Shelves of a delivery robot hang from a rail in front of each mast upright and are moved by hand without tools. Heights are above the deck.
- Each shelf has a 2 mm side bracket with two hooks 70.5 mm apart, 6.5 mm outboard of the upright's middle. A hook is 23 mm tall, reaches 11 mm in and leaves 2.6 mm for the wall it grips; the upper one seats 14.8 mm below the shelf's surface.
- Shelf surfaces at 757, 1180 and 1603, and in steps of 70.5 mm.
- The front face stands 72 mm ahead of the upright, which is 30 mm wide.
- M5 screws to the upright at 977, 1259, 1541 and 1585, on its middle.
- M6 bolts through a foot plate, 15 mm outboard of the middle, at 16, 71 and 126, 17 mm behind the front face.
- Each bracket applies up to 142 N m, when a person leans on the shelf's corner.
- Left and right alike; 200 a year.

The hooks need a thin front wall with room behind it, and the foot bolts need side walls: that is a channel. It is 30 mm wide and 26 mm deep, from 2 mm S355.

The lowest shelf is the hard case. It hangs in the 851 mm between the top foot bolt and the first screw, where its 142 N m leaves about 96 N m in the rail at 757, and about 131 N m when it is moved up three steps to 968.5. The slotted section has about 600 mm3 at its rear edges, so 160 and 218 MPa, against the 355 MPa at which S355 yields.

Slots of 2.8 x 24 mm give a 2 mm hook easy entry. There are 21 rows, 70.5 mm apart, in two columns 6.5 mm either side of the middle, so one part serves both sides. The top pair is open at the end. The rail is 1604 mm long and starts 2 mm above the deck. A laser cuts the slots flat; a narrow die then folds the sides without catching them. White powder finishes it.

The part in CadQuery (millimetres):

```python
"""Shelf rail, drawn from the middle of its front face at its lower end, which is 2 above the deck.

The heights in the constants are above the floor; the deck is at 236.
"""

import cadquery as cq

CLEAR = {2.2: 2.4, 3: 3.4, 4: 4.5, 5: 5.5, 6: 6.6, 8: 9}  # ISO 273 clearance holes
DECK_Z = 236
FOOT_ROWS_HIGH = (252, 307, 362)
FOOT_COLUMNS = (124, 189, 239)
UPRIGHT_W = 30
RAIL_Y, RAIL_D, RAIL_T, RAIL_Z = 222, 26, 2, DECK_Z + 2
SHELF_Z = (993, 1416, 1839)
BRACKET_LIP = 3.2
RAIL_TOP = SHELF_Z[-1] + BRACKET_LIP
SLOT_PITCH, SLOT_W, SLOT_H, SLOT_ROWS, SLOT_DROP, SLOT_X = 70.5, 2.8, 24, 21, 18, 6.5
SPACER_Z = (1213, 1495, 1777, 1821)
SIDES = (1, -1)  # left, right


def channel(width, depth, length, radius):
    """A bar with its front face on y = 0 and its two upright front edges rounded."""
    return (
        cq.Workplane("XY")
        .box(width, depth, length, centered=(True, False, False))
        .edges("|Z and <Y")
        .fillet(radius)
    )


t, length = RAIL_T, RAIL_TOP - RAIL_Z
inside = channel(UPRIGHT_W - 2 * t, RAIL_D, length, t).translate((0, t, 0))
rail = channel(UPRIGHT_W, RAIL_D, length, 2 * t).cut(inside)

slots = (
    cq.Workplane("XZ")
    .pushPoints([(i * SLOT_X, length - SLOT_DROP - k * SLOT_PITCH) for i in SIDES for k in range(SLOT_ROWS)])
    .rect(SLOT_W, SLOT_H, centered=(True, False))
    .extrude(-t)
)
spacer_holes = (
    cq.Workplane("XZ")
    .pushPoints([(0, z - RAIL_Z) for z in SPACER_Z])
    .circle(CLEAR[5] / 2)
    .extrude(-t)
)
foot_holes = (
    cq.Workplane("YZ")
    .pushPoints([(FOOT_COLUMNS[-1] - RAIL_Y, z - RAIL_Z) for z in FOOT_ROWS_HIGH])
    .circle(CLEAR[6] / 2)
    .extrude(UPRIGHT_W, both=True)
)

result = rail.cut(slots).cut(spacer_holes).cut(foot_holes)
```
